A suction fan needs a frame that holds its motor over the impeller and lets the air past. Heights in mm from the joint with the bowl below; 50,000 a year.

- Bowl: 74 bore, 77.6 outside; three screw bosses at radius 42.4, at 30°, 150° and 270°.
- Motor: 34 g, 29,000 rpm, up to 0.019 N m. Its base, 24 across, sits at +3.8, with four M3 threads at radius 8. The 4 mm shaft points down.
- Impeller: 60 across, inlet 24, back at −2, centre up to −0.4.
- Driver board: ring, 50 outside and 25 inside, at +5.3; three 2.4 holes at radius 21, at 90°, 210° and 330°.
- Rubber ring above, 66 bore: presses on your top at +12 and grips your outer wall from outside, down to +7.

Air comes up round the impeller's rim and leaves at the top. It is damp.

The frame must keep a fast rotor upright and still leave room for air, so I take glass-filled nylon, moulded in one piece.

A disc, 54.4 mm across, carries motor and board. Round it lies an open ring of about 1,500 mm², three times the impeller's inlet, so it hardly throttles the air. Twelve spokes cross it. They are only 1.3 mm wide but 8 mm high, which resists tilting and blocks little.

The motor's seat stands 3.8 mm above the disc's underside and leaves a recess 2 mm deep below it. The heads of its screws lie mostly in that recess, 1.6 mm clear of the impeller's back. A rim round the disc stands higher than the board and shields its edge from the air stream. Three bosses lift the board to +5.3.

The outer wall rises to +12 for the rubber ring. Below, a spigot 1.2 mm deep centres the frame in the bowl with 0.1 mm of play, and three ears take the screws.

CAD program (CadQuery, mm):

```python
"""Fan carrier. The joint with the bowl lies at z = 30, so heights here are 30 more than in the brief."""

import math
import cadquery as cq

RIB = 1.3
DRAFT = 1
FINE_DRAFT = 0.6
CLEAR = 3.2
SMALL_PILOT = 1.75
SMALL_CLEAR = 2.4
SMALL_BOSS = 4.6
FAN_R, FAN_WALL, FAN_Z = 38.8, 1.8, (16.5, 30, 42)  # the bowl's underside, the joint, the carrier's top
FAN_EARS = [(42.4 * math.cos(math.radians(a)), 42.4 * math.sin(math.radians(a))) for a in (30, 150, 270)]
FAN_HUB_R = 27.2
FAN_SPOKES = 12
FAN_MOTOR_Z = 33.8
FAN_BASE_D = 24
FAN_BOLT_R = 8
FAN_BOARD_Z = 35.3
FAN_BOARD_SCREWS = [(21 * math.cos(math.radians(a)), 21 * math.sin(math.radians(a))) for a in (90, 210, 330)]
FAN_BOLTS = [(FAN_BOLT_R * math.cos(math.radians(a)), FAN_BOLT_R * math.sin(math.radians(a))) for a in (0, 90, 180, 270)]


def level(z):
    return cq.Workplane("XY", origin=(0, 0, z))


def rounds(points, d, z0, z1, draft=0):
    """Round solids at the points: d across at z0, narrowing toward z1 by the draft."""
    return level(z0).pushPoints(points).circle(d / 2).extrude(z1 - z0, taper=draft)


def turned(*profile):
    """A profile of (radius, height) revolved about z."""
    return cq.Workplane("XZ").polyline(profile).close().revolve(360, (0, 0, 0), (0, 1, 0))


(_, joint, top), inside = FAN_Z, FAN_R - FAN_WALL
deck, seat, base = joint + FAN_WALL, FAN_MOTOR_Z - FAN_WALL, FAN_BASE_D / 2

wall = turned((inside - 1.4, joint - 1.2), (inside - 0.5, joint - 1.2), (inside - 0.1, joint), (FAN_R, joint), (FAN_R - 0.13, top), (inside + 0.12, top),
              (inside, deck), (inside - 1.4, joint + 0.8))
hub = turned((3, seat), (base + 0.2, seat), (base + 0.3, joint), (FAN_HUB_R, joint), (FAN_HUB_R - 0.1, top - 4), (FAN_HUB_R - 1.4, top - 4), (FAN_HUB_R - 1.5, deck),
             (base + 1.8, deck), (base + 1.7, FAN_MOTOR_Z), (3, FAN_MOTOR_Z))

spoke_start, spoke_end = FAN_HUB_R - 0.7, inside + 0.8
spokes = (
    level(joint)
    .polarArray((spoke_start + spoke_end) / 2, 180 / FAN_SPOKES, 360, FAN_SPOKES)
    .rect(spoke_end - spoke_start, RIB)
    .extrude(top - 4 - joint, taper=FINE_DRAFT)
)

ears = (
    level(joint)
    .polarArray(42.4 - 1.7, 30, 360, len(FAN_EARS))
    .slot2D(8.6, SMALL_BOSS + 0.6)
    .extrude(deck - joint)
    .cut(level(joint).circle(inside + 0.5).extrude(deck - joint))
)

carrier = (
    wall.union(spokes)
    .union(hub)
    .union(ears)
    .cut(rounds(FAN_EARS, SMALL_CLEAR, joint, deck))
    .cut(rounds(FAN_BOLTS, CLEAR, seat, FAN_MOTOR_Z))
    .union(rounds(FAN_BOARD_SCREWS, SMALL_BOSS, deck, FAN_BOARD_Z, DRAFT))
    .cut(rounds(FAN_BOARD_SCREWS, SMALL_PILOT, joint, FAN_BOARD_Z))
)

result = carrier
```
